- Job: passes the fore-and-aft motion of an upright steel post to a toy robot's turning body, and guides the post sideways.
- The post is 3 mm across. It slides 3.5 mm up and down from its middle position.
- Heights count from the top of a fixed deck, which is 1.6 mm thick. A fore-and-aft slot in it, 5.35 mm wide, guides the post.
- Above the deck, from 1.2 to 3.2 mm, lies the body's fork, with a slot 5.4 mm wide. It turns 13° each way against the deck.
- The boss that holds the post rises to -3.0 mm.
- The part must stay at its height while the post slides, and may not drop through the deck.
- Load: up to 23 N from the fork, and 97 N crosswise in the deck's slot when a leg is forced; greased, acetal deck, ABS fork.
- 200,000 a year.

Both slots act on one round bush of 5.2 mm, so the fork can turn round it freely. It clears the deck's slot by 0.15 mm and the fork's by 0.2 mm. Its bore of 3.15 mm lets the post slide.

A rim 8 mm across and 1 mm thick rests on the deck. It is wider than both slots, so the bush can neither fall through nor climb out, and it has 0.2 mm of play under the fork. The bush is 5.8 mm long. It reaches through the whole fork above, and its lower end at -2.4 mm stays 0.6 mm clear of the rising boss.

Both slots have flat sides, so the round bush bears on a narrow strip. Hertz's formula for a cylinder on a flat gives the peak pressure. With E = 1200 MPa for moist nylon, 2300 for ABS and 2700 for acetal, and a Poisson's ratio of 0.4, the joint moduli are 939 MPa at the fork and 989 MPa at the deck. The fork's 23 N, on the 1.9 mm below the bush's chamfer, gives √(23 / 1.9 x 939 / (π x 2.6)) = 37 MPa. A forced leg's 97 N, on the deck's 1.6 mm, gives √(97 / 1.6 x 989 / (π x 2.6)) = 86 MPa for a moment. Under such a strip, ABS starts to yield at about 1.7 x 40 = 68 MPa and moist nylon at about 1.7 x 45 = 77 MPa. So the bush and the fork bear the 23 N, but a forced leg can press a slight flat into the bush. The strip is 0.9 mm wide there, and most of the dent springs back, so the flat is at most 0.9² / (8 x 2.6) = 0.04 mm deep, and the bush still runs. The mould parts in the middle of the rim. The two ends are alike, so it can be dropped in either way up.

CAD program (CadQuery, mm):

```python
"""Waist shoe. A bush on the upright post, the same either way up. Its rim lies on the deck, under the body's fork. The lower end runs in the deck's slot,
which guides the post sideways, and the upper end in the fork. The origin is the middle of the rim, 0.5 mm above the top of the deck."""

import cadquery as cq

PLAY = 0.15  # on the diameter, between post and bore
LEAD = 0.3  # lead-in chamfers
SHOE_D, SHOE_H, SHOE_RIM_D, SHOE_RIM = 5.2, 5.8, 8, 1
POST_D = 3

r, end, bore = SHOE_D / 2, SHOE_H / 2, (POST_D + PLAY) / 2
half = [(bore, end - LEAD), (bore + LEAD / 2, end), (r - LEAD, end), (r, end - LEAD), (r, SHOE_RIM / 2), (SHOE_RIM_D / 2, SHOE_RIM / 2)]
shoe = (
    cq.Workplane("XZ")
    .polyline(half + [(x, -z) for x, z in half[::-1]])
    .close()
    .revolve(360, (0, 0), (0, 1))
)

result = shoe
```
